Across the top of a robot's screen frame, one member ties the two uprights together and carries the head. Datum: its middle, x across, z along the uprights.

The uprights' webs are 8 thick and their inner faces stand 406 apart; M6 screws come through them from outside at z ±8. The head's bracket, 60 wide, bolts on from behind with M5 at x ±18, z ±8. The front shoulder cover is held by 4.2 mm screws that pass through from behind at x ±150, z 0. The rear shoulder cover takes M4 at x ±110, z 0. Two cable connectors, 34 × 20, stick to the underside at x ±100.

Somebody may push the head with 50 N, 165 above the member's middle. Keep it light, since it sits a metre up. We expect to build 2,000 robots a year.

A push of 50 N at 165 mm twists the member with 8.2 N m, half to each end. One screw per end would leave only friction against that turn. Two, 16 apart, take it as a pair of about 260 N, so the bar must be tall enough for both.

I saw it from 30 × 15 flat bar in 6063-T6, 406 long; it weighs about 0.5 kg. Bending from the push is 50 × 406/4 = 5.1 N m. Across the bracket's holes, where 20 of the 30 mm remain, that gives 7 MPa. The section is set by its threads rather than by stress.

The end holes are tapped M6, 16 deep, in 21 deep drillings. M5 and M4 threads run through the 15 mm thickness, so the bracket's screws have ample hold. Plain 4.8 holes at ±150 pass the front cover's screws. The flat underside takes the connectors, which overhang it by 2.5 on each side. All work is sawing, drilling and tapping, with no dedicated tool.

The part in OpenSCAD (millimetres):

```openscad
// Top beam.

$fn = 96;

WALL = 3;
INNER_X = 200;
BEAM_H = 30;
BEAM_T = 15;
SHOULDER_BOSS_X = 150;
SHOULDER_REAR_X = 110;
BEAM_ENDS = [-8, 8];
NECK_BOLTS = [for (x = [-18, 18], z = [-8, 8]) [x, z]];

CORE_X = INNER_X + WALL;
SHOULDER_BOSSES = [for (x = [-SHOULDER_BOSS_X, SHOULDER_BOSS_X]) [x, 0]];
SHOULDER_REAR_CUPS = [for (x = [-SHOULDER_REAR_X, SHOULDER_REAR_X]) [x, 0]];
END_TAP = 16;
END_DRILL = 21;

// The plane at depth y, drawn as (x, z); it faces forward.
module front(y) {
    translate([0, y, 0]) rotate([90, 0, 0]) children();
}

// The plane at x, drawn as (y, z); it faces right.
module side(x) {
    translate([x, 0, 0]) rotate([90, 0, 90]) children();
}

// Plain holes of one diameter along the plane's normal, from start to end.
module holes(d, spots, start, end) {
    for (at = spots)
        translate([at[0], at[1], start])
            cylinder(d = d, h = end - start);
}

difference() {
    cube([2 * CORE_X, BEAM_T, BEAM_H], center = true);

    for (x = [-CORE_X, CORE_X])
        side(x) {
            holes(6, [for (z = BEAM_ENDS) [0, z]], -END_TAP, END_TAP);
            holes(5, [for (z = BEAM_ENDS) [0, z]], -END_DRILL, END_DRILL);
        }

    front(0) {
        holes(4.8, SHOULDER_BOSSES, -BEAM_T, BEAM_T);
        holes(4, SHOULDER_REAR_CUPS, -BEAM_T, BEAM_T);
        holes(5, NECK_BOLTS, -BEAM_T, BEAM_T);
    }
}
```
